Pressing this button releases the lid of a bench centrifuge. It works in an 11 mm hole through a 2.5 mm front wall; measured inward from the wall's inner face, a flexible latch leaf 8 mm wide waits at 3.1 mm and must be pushed 2 mm, no further, against up to 12 N. Beside the leaf a fixed frame lies in the same plane from 5.2 mm off the button's axis outward, and a sliding bar leaves a gap 13.5 mm wide round the button; the button must not fall out, is wiped with a damp cloth, and 3,000 are made a year.

The hole sets the body at 10.5 mm, with 0.25 mm of play all round. The face stands 3 mm proud of the wall, so a full 2 mm press still leaves it 1 mm out.

A flange 12.5 mm across sits behind the wall and keeps the button in. It also limits the travel: its back lies 1.1 mm from the wall, so it meets the fixed frame after exactly 2 mm, and a hard push goes into the frame instead of the leaf. The flange leaves 0.5 mm each side in the bar's gap.

A central pin reaches to 3.1 mm and touches the leaf from the start, so no travel is lost. Round the pin the button is hollow, with a 1.8 mm face, which keeps sinking down over most of the face. The pin itself is 2.4 mm thick at its root, a third more than the face, so a shallow sink mark can show in the middle, where the finger goes; it does not affect the button's working. It is moulded in ABS and parted at the flange.

The part in FreeCAD (millimetres):

```python
"""Button. Along z: the flange seats on z = 0 and the face points down."""

import FreeCAD as App
import Part
from FreeCAD import Vector

WALL = 2.5
BUTTON_D = 10.5
BUTTON_OUT = 3
BUTTON_TRAVEL = 2
LATCH_X = 3.1

r, face, flange = BUTTON_D / 2, -WALL - BUTTON_OUT, LATCH_X - BUTTON_TRAVEL


def circles_at(shape, z):
    return [e for e in shape.Edges if isinstance(e.Curve, Part.Circle) and abs(e.Curve.Center.z - z) < 1e-4]


points = [(0, face), (r - 0.1, face), (r, 0), (r + 1, 0), (r + 1, flange), (r - 1.4, flange), (r - 1.6, face + 1.8),
          (1.2, face + 1.8), (1, LATCH_X), (0, LATCH_X)]
section = Part.Face(Part.makePolygon([Vector(x, 0, z) for x, z in points + points[:1]]))
button = section.revolve(Vector(0, 0, 0), Vector(0, 0, 1), 360)
button = button.makeFillet(1, circles_at(button, face))
button = button.makeFillet(0.5, circles_at(button, face + 1.8))

result = button
Part.show(result)
```
